- Carries one of six feet of a router table on a seat that sticks out from the side frame.
- Datum: middle of the table foot; x outward from the table's middle, y along the machine.
- Above: the table foot, a flat steel face 160 mm in x by 139.7 in y, with two M16 bolts coming down at x = 45, y = ±48. The table's own edge is at x = 5.
- Below: the seat, a welded box tube 177.8 mm wide in y with 4.76 mm walls and 10 mm corner radii, from x = -85 to 223. Its top wall has a 17.5 mm hole under each bolt.
- All the seats of a frame must end up level with each other after the frame is welded.
- Load: about 5 kN down at the middle seats.
- The bolts are tightened from above; nobody can reach inside the seat.
- 360 a year.

Two jobs settle this piece: a level face after welding, and threads for M16. The seat's 4.76 mm wall would hold little more than two turns of an M16 thread, so the thread has to be in the pad.

It is a length of S235 flat bar, 160 x 139.7 mm like the foot above it. On the 177.8 mm seat that leaves 19 mm a side, 9 mm of it flat, for the weld. The bar goes on with at least 3 mm to spare. Once the frame is relieved, all its pads are milled in one plane to 15.5 mm and then tapped; welding would pull finished faces out of level.

At 15.5 mm the thread is about one bolt diameter deep. The load is no concern: 5000 N on 160 x 139.7 mm is 0.22 N/mm². The holes go through, so chips fall out and the bolt ends can pass into the seat.

The model, in build123d:

```python
"""Seat pad. Origin under the middle of the table foot, on the pad's underside; z points up."""

from build123d import *

UP = (0, 0, 1)
STANDING = (Align.CENTER, Align.CENTER, Align.MIN)
HANGING = (Align.CENTER, Align.CENTER, Align.MAX)


def row(pitch, count):
    return [(i - (count - 1) / 2) * pitch for i in range(count)]


def level(points, z):
    return [(x, y, z) for x, y in points]


SEAT_PAD_L = 160
SEAT_PAD_W = 139.7
SEAT_PAD_T = TABLE_FOOT_T = 15.5
SEAT_BOLTS = [(45, y) for y in row(96, 2)]  # M16, from the pad's middle


def facing(way, points):
    """Locations at the points, with z along `way`."""
    return [Plane(point, z_dir=way).location for point in points]


def drill(d, way, points, depth):
    """Holes into the face that looks toward `way`."""
    with Locations(*facing(way, points)):
        Cylinder(d / 2, depth, align=HANGING, mode=Mode.SUBTRACT)


thick = SEAT_PAD_T
hole = 16

with BuildPart() as plate:
    Box(SEAT_PAD_L, SEAT_PAD_W, thick, align=STANDING)
    drill(hole, UP, level(SEAT_BOLTS, thick), thick)

result = plate.part
```
